A vacuum pump's rotor turns at 60,000 rpm on one ball bearing. This piece closes the shaft below that bearing, holds the inner ring on and feeds it oil from a felt wick. Depths are from the inner ring's lower face.

- Inner ring: 8 mm bore, 12.5 mm outside. The outer ring, 13 mm inside, stands still and must not be touched.
- Shaft end: the 8 mm bearing seat projects to 2 mm, then an M6 thread runs from 4 to 9.5 mm.
- Wick: two felt tongues with 8.6 mm between them, at 10.2 to 12.2 mm. They must rub on this piece. Its own spin has to move the oil up to the bearing.
- Load: the shaft pulls upward on the inner ring through this piece, by an estimated 68 N at most.
- Room: 14 mm across inside the felts, and a fixed floor at 17.8 mm.
- It is tightened from below with a hand tool and must run true.
- It works in diester oil at about 4 mbar.
- 1,500 a year.

Only rotation can lift the oil, so the outside is a cone: 9 mm across at 13 mm below the bearing, 12 mm where it meets the inner ring. The spinning film creeps toward the larger diameter and so into the bearing. The wide end stays 0.5 mm clear of the outer ring. At the wick the cone measures 9.2 to 9.6 mm, so each tongue is pressed back by 0.3 to 0.5 mm.

A thread alone centres poorly. An 8.02 mm bore therefore fits over the projecting bearing seat. The nut weighs about 7 g, and every 0.01 mm off centre costs 0.007 × 0.00001 × 6,283² = 2.8 N at full speed.

The M6 thread is 11 mm deep, so the stud can't bottom before the nut clamps the ring. An 8 mm hexagon sits below the cone, where the socket doesn't touch the oil's path.

It is turned from 303 bar, which cuts freely and doesn't rust, and the hexagon is milled.

The part in FreeCAD (millimetres):

```python
"""Oil nut."""

import math

import FreeCAD as App
import Part
from FreeCAD import Vector

EDGE, FINE_EDGE = 0.5, 0.3
FINE_PLAY = 0.02
M6 = (6, 1, 5)  # d, pitch, core
BALL_BEARING = (8, 22, 7)
STEM_D = 12
NUT_TIP_D, NUT_CONE, NUT_L, NUT_HEX, NUT_TAP, NUT_PILOT = 9, 13, 16.5, 8, 11, 2

AXIS = Vector(0, 0, 1)


def section(*corners):
    """Half section of a turned piece. A corner is (diameter, z) or (diameter, z, chamfer)."""
    ends = [Vector(c[0] / 2, 0, c[1]) for c in corners]
    points = []
    for i, corner in enumerate(corners):
        p = ends[i]
        if len(corner) == 3:
            for neighbour in (ends[i - 1], ends[(i + 1) % len(ends)]):
                points.append(p + (neighbour - p).normalize() * corner[2])
        else:
            points.append(p)
    return Part.Face(Part.makePolygon(points + points[:1]))


def drilled(d, depth):
    """The room of a blind hole, down from z = 0."""
    half = section((0, 0), (0, -depth - d / 2 / math.tan(math.radians(59))), (d, -depth), (d, 0))
    return half.revolve(Vector(), AXIS, 360)


def drill_depth(thread, depth):
    return depth + 2.5 * thread[1]


def tapped(thread, depth):
    """The room of a tapped hole, down from z = 0."""
    d, _, core = thread
    hole = drilled(core, drill_depth(thread, depth))
    return hole.fuse(Part.makeCylinder(d / 2, depth, Vector(0, 0, -depth))).removeSplitter()


def hexagon(across, z, height):
    """What a milled hexagon takes away."""
    r = across / 2 / math.cos(math.radians(30))
    corners = [Vector(r * math.cos(math.radians(a)), r * math.sin(math.radians(a)), z) for a in range(0, 360, 60)]
    sides = Part.Face(Part.makePolygon(corners + corners[:1])).extrude(Vector(0, 0, height))
    return Part.makeCylinder(across, height, Vector(0, 0, z)).cut(sides)


pilot, floor = BALL_BEARING[0] + FINE_PLAY, -NUT_PILOT - EDGE  # it is centred on the end of the bearing's seat
half = section((0, -NUT_L), (NUT_TIP_D, -NUT_L, FINE_EDGE), (NUT_TIP_D, -NUT_CONE), (STEM_D, 0), (pilot, 0, FINE_EDGE),
               (pilot, floor), (0, floor))
# the seam of the turned faces goes to the middle of a flat, clear of the hexagon's corners
p = half.revolve(Vector(), AXIS, 360).rotated(Vector(), AXIS, 30)
p = p.cut(tapped(M6, NUT_TAP))
p = p.cut(hexagon(NUT_HEX, -NUT_L, NUT_L - NUT_CONE))

result = p
Part.show(result)
```
